A camera and its bracket, together about 4.5 g, ride on three soft mounts above a quadcopter's frame plate. Each mount joins a 3 mm hole in the plate, which is 2 mm thick, to a 3 mm hole right above it in the bracket, 1.2 mm thick; the gap between the two faces is 3.3 mm. In hover the rotors shake the frame at about 410 Hz, and the picture must not show it. Apart from a thin cable the mounts are the only link, so they must hold the camera in a crash, and they are fitted and replaced by hand without tools. We build in 6,000 a year.

To keep 410 Hz out, the camera must bounce at well under half of that. Three mounts of 0.8 N/mm under 4.5 g give about 116 Hz, and then less than a tenth of the shake gets through.

A solid plug in a 3.3 mm gap would be too stiff, so the middle is a hollow ball, 5.8 mm across with a 0.5 mm wall, in silicone of 30 Shore A. The stiffness is an estimate to be tested.

Above and below the ball, a 3 mm neck fills each hole, and a 4.6 mm flange beyond it keeps the mount in place in flight. The flanges' outer edges are bevelled, so that they can be squeezed and drawn through the holes. A 1.5 mm bore runs right through. It lets flange and neck fold on the way in, and it is where the core pin leaves.

The flanges alone can't be trusted to hold the camera in a hard crash. A stop from 10 m/s within 10 mm is 5,000 m/s², which puts 22.5 N on 4.5 g, or 7.5 N on each mount. Over a neck's 5.3 mm² that is 1.4 MPa. This silicone stretches to twice its length at about half of that, so the necks thin and the flanges can fold back out through the holes. So a loop of 0.5 mm braided cord that holds 100 N is tied through the bore of each of the two front mounts and round the outer edges of plate and bracket. Each loop pulls with two strands, so the two loops hold 400 N, or 200 N if the knots cost half. That is almost nine times the camera's 22.5 N, which leaves room for the jerk as the slack runs out. With 3 mm of slack the cord carries no shake, and it is tied by hand. The props turn 7 mm under the plate, so the knot goes on top of the bracket. The cord is cut to 50 mm beforehand, which leaves ends of about 10 mm, too short to reach the blades from there. A slack loop can creep round and take its knot down to the plate, though, so a drop of silicone glue holds the knot and its ends to the bracket. It is peeled off by hand when a mount is replaced.

The piece is pressed in a two-part mould round that pin and stretched off it while hot.

The model, in CadQuery:

```python
"""Damper."""

import cadquery as cq

PLATE_Z, PLATE_T = 13, 2
PLATE_TOP = PLATE_Z + PLATE_T
DAMPER_HOLE = 3
CRADLE_Z = 18.3
CRADLE_T = 1.2
CRADLE_TOP = CRADLE_Z + CRADLE_T
BALL_D, BALL_SEAT_D, FLANGE_D, FLANGE_T, DAMPER_BORE = 5.8, 4, 4.6, 0.9, 1.5
BALL_WALL = 0.5  # at 30 Shore A a ball gives 0.8 N/mm: the camera bounces at 120 Hz, and the rotors hover at 410


def damper_hollow():
    """The bore, which also takes the front dampers' safety cords, and the room in the ball."""
    bore, seat, low, high = DAMPER_BORE / 2, BALL_SEAT_D / 2 - 0.15, PLATE_TOP + BALL_WALL, CRADLE_Z - BALL_WALL
    return (
        cq.Workplane("XZ")
        .polyline([(seat, low), (bore, low), (bore, PLATE_Z - FLANGE_T), (0, PLATE_Z - FLANGE_T),
                   (0, CRADLE_TOP + FLANGE_T), (bore, CRADLE_TOP + FLANGE_T), (bore, high), (seat, high)])
        .threePointArc((BALL_D / 2 - BALL_WALL, (low + high) / 2), (seat, low))
        .close()
        .revolve(360, (0, 0), (0, 1))
    )


neck, flange, seat = DAMPER_HOLE / 2, FLANGE_D / 2, BALL_SEAT_D / 2
damper = (
    cq.Workplane("XZ")
    .polyline([(seat, PLATE_TOP), (neck, PLATE_TOP), (neck, PLATE_Z), (flange, PLATE_Z), (flange, PLATE_Z - 0.5), (flange - 0.4, PLATE_Z - FLANGE_T),
               (0, PLATE_Z - FLANGE_T), (0, CRADLE_TOP + FLANGE_T), (flange - 0.3, CRADLE_TOP + FLANGE_T),
               (flange, CRADLE_TOP + 0.6), (flange, CRADLE_TOP), (neck, CRADLE_TOP), (neck, CRADLE_Z), (seat, CRADLE_Z)])
    .threePointArc((BALL_D / 2, (CRADLE_Z + PLATE_TOP) / 2), (seat, PLATE_TOP))
    .close()
    .revolve(360, (0, 0), (0, 1))
    .cut(damper_hollow())
)

result = damper
```
